Two of these plates, pressed side by side on a hub with 16.03 mm seats, hold a breaker's closed toggle until a catch lets them go. About the hub, with angles counted from the rear upward, each carries an 8 mm toggle pin at 33 mm and 243°, loaded with 875 N, or 3.8 kN at a fault's peak, and rests on an 11 mm catch roller, 4 mm wide, that touches it at 42 mm and 220°. The catch pivots at 51.3 mm and 204° and must be thrown off clockwise by the latch's own push; the latch then swings 32.5° clockwise and must keep the roller out until it returns. A 4 mm spring post at 20 mm and 15° brings it back against a 10 mm bar at 26 mm and 100°. Needed: 6,000 a year, each for 10,000 operations.

The face under the roller decides whether the breaker trips. A radial face would push past the catch's pivot on the wrong side and hold the catch shut. I lean it by 45°, so the push passes 4.8 mm on the opening side. Behind it a rim of 43.5 mm radius runs on to 254°, and the roller rides on this while the latch is away.

In normal service the roller takes 875 × 33 / 29.7 = 970 N on a line about 3.6 mm long. That is a contact pressure of some 1,300 MPa, too much for soft steel, so the plate is 16MnCr5, case hardened.

It is 4 mm thick, with 6 mm of steel round both the hub and the toggle pin. At a fault's peak the pin presses with 3.8 kN / 32 mm² = 119 MPa. An 8 mm wide horn meets the stop bar.

Fine-blanking gives square, smooth edges at 6,000 a year; the two main bores are ground after hardening. Both plates have the spring post's hole, so one part serves either side.

The model, in build123d:

```python
"""Trip latch."""

import math
from functools import cache
from build123d import *

def spot(centre, radius, angle):
    """The point at that radius and angle from the centre."""
    return centre[0] + radius * math.cos(math.radians(angle)), centre[1] + radius * math.sin(math.radians(angle))


def heading(start, end):
    return math.degrees(math.atan2(end[1] - start[1], end[0] - start[0]))


def seen_from(origin, *points):
    return [(p[0] - origin[0], p[1] - origin[1], *p[2:]) for p in points]


O = (0, 0)
PIN_D = 8
ROD_D = 10
POST_D = 4
CAM_SHAFT = (30, 126)
LATCH_SHAFT = (36, 228)
TRIP_SHAFT = (-13, 166)
CLOSE_SHAFT = (-13, 221)
LINK_T = 4
LATCH_PIN = spot(LATCH_SHAFT, 33, 243)
LATCH_SWING = 32.5  # clockwise, once the catch lets go
LATCH_STOP_R, LATCH_STOP_ANGLE = 26, 100
RATCHET_TEETH = 37
FIRST_TOOTH = -40
TOOTH = 360 / RATCHET_TEETH
LOST_MOTION = 3.5
PAWL_PIVOT, PAWL_POST = spot(O, 44, -32), (2, 17)
DRIVE_PAWL_AT, HOLD_PAWL_AT, DRIVE_PAWL_LIFT = FIRST_TOOTH - LOST_MOTION, FIRST_TOOTH + 10 * TOOTH, 3.6
DRIVE_PAWL = spot(CAM_SHAFT, math.hypot(*PAWL_PIVOT), heading(O, PAWL_PIVOT) + DRIVE_PAWL_AT)
HOLD_PAWL = spot(CAM_SHAFT, math.hypot(*PAWL_PIVOT), heading(O, PAWL_PIVOT) + HOLD_PAWL_AT)
RELEASE_ARM = 14
LATCH_R, LATCH_FACE_AT, LATCH_LEAN, LATCH_BITE = 43.5, 220, 45, 1.5
LATCH_FACE, LATCH_THRUST = spot(LATCH_SHAFT, LATCH_R - LATCH_BITE, LATCH_FACE_AT), LATCH_FACE_AT - 90 + LATCH_LEAN
RETURN_POSTS = {
    "trip": (spot(TRIP_SHAFT, RELEASE_ARM, 0), 90),
    "close": (spot(CLOSE_SHAFT, RELEASE_ARM, 0), 75),
    "prop": (spot(LATCH_SHAFT, 45, 251), -17),
    "drive pawl": (spot(DRIVE_PAWL, math.hypot(*PAWL_POST), heading(O, PAWL_POST) + DRIVE_PAWL_AT - DRIVE_PAWL_LIFT), 164),
    "hold pawl": (spot(HOLD_PAWL, math.hypot(*PAWL_POST), heading(O, PAWL_POST) + HOLD_PAWL_AT), 166),
}
POST = {name: post for name, (post, _) in RETURN_POSTS.items()}
POST |= {"latch": spot(LATCH_SHAFT, 20, 15), "catch": (-28, 205)}
POST["ready"] = spot(LATCH_SHAFT, 13, 95)
GUARD_PIVOT = (66, 80)
GUARD_TAB = (-24.5, 51)
GUARD_ELBOW = (-12, GUARD_TAB[1])
GUARD_WAY = heading(GUARD_PIVOT, GUARD_ELBOW)
POST |= {"interlock": (50, 104), "guard": spot(GUARD_PIVOT, 45, GUARD_WAY), "inhibit": (8.5, 175)}


def discs(diameter, *centres):
    with BuildSketch() as sketch:
        with Locations(*centres):
            Circle(diameter / 2)
    return sketch.sketch


def outline(*corners):
    """A polygon; a corner's third number is its radius."""
    points = [c[:2] for c in corners]
    if sum(a[0] * b[1] - a[1] * b[0] for a, b in zip(points, points[1:] + points[:1])) < 0:
        points.reverse()
    with BuildSketch() as sketch:
        Polygon(*points, align=None)
        for corner in corners:
            if len(corner) > 2:
                fillet(sketch.vertices().sort_by_distance((*corner[:2], 0))[0], corner[2])
    return sketch.sketch


def lobe(a, radius_a, b, radius_b):
    """Two circles and their tangents: a lever, a link or a slot."""
    way, spread = heading(a, b), math.degrees(math.acos((radius_a - radius_b) / math.dist(a, b)))
    with BuildSketch() as sketch:
        with BuildLine():
            far = ThreePointArc(*[spot(b, radius_b, way + k) for k in (-spread, 0, spread)])
            near = ThreePointArc(*[spot(a, radius_a, way + k) for k in (spread, 180, -spread)])
            Line(far @ 1, near @ 0)
            Line(near @ 1, far @ 0)
        make_face()
    return sketch.sketch


def slot(a, b, width):
    return lobe(a, width / 2, b, width / 2)


def prism(axis, start, end, *sketches, draft=0):
    """The sketches extruded along x (drawn in y, z), y (x, z) or z (x, y); with draft they shrink toward the end."""
    plane, sense = {"x": (Plane.YZ, 1), "y": (Plane.XZ, -1), "z": (Plane.XY, 1)}[axis]
    way, solids = (end - start) * sense, []
    for face in [face for sketch in sketches for face in sketch.faces()]:
        solid = Solid.extrude_taper(face, (0, 0, abs(way)), draft) if draft else Solid.extrude(face, (0, 0, way))
        solids.append(solid if solid.center().Z * way > 0 else solid.mirror(Plane.XY))
    return [plane.offset(sense * start).location * solid for solid in solids]


def pad(axis, start, end, *sketches, draft=0):
    add(prism(axis, start, end, *sketches, draft=draft))


def cut(axis, start, end, *sketches, draft=0):
    add(prism(axis, start, end, *sketches, draft=draft), mode=Mode.SUBTRACT)


@cache
def make_trip_latch():
    pin, post, face = seen_from(LATCH_SHAFT, LATCH_PIN, POST["latch"], LATCH_FACE)
    horn = spot(O, LATCH_STOP_R + 1, LATCH_STOP_ANGLE - math.degrees(math.asin((ROD_D / 2 + 4.05) / LATCH_STOP_R)))
    rim = [spot(O, LATCH_R + 10, LATCH_FACE_AT + share * LATCH_SWING) for share in (0.6, 1.05)]  # the catch rides on it until the latch is home again
    sector = outline(spot(O, 12, LATCH_FACE_AT - 90), (*spot(face, -9, LATCH_THRUST + 90), 6), spot(face, 6, LATCH_THRUST + 90), *rim, O) & discs(2 * LATCH_R, O)
    with BuildPart() as latch:
        pad("x", 0, LINK_T, lobe(O, 14, pin, 10) + sector + lobe(O, 10, post, 5) + slot(O, horn, 8))
        cut("x", 0, LINK_T, discs(16, O), discs(PIN_D, pin), discs(POST_D, post))
    return latch.part


result = make_trip_latch()
```
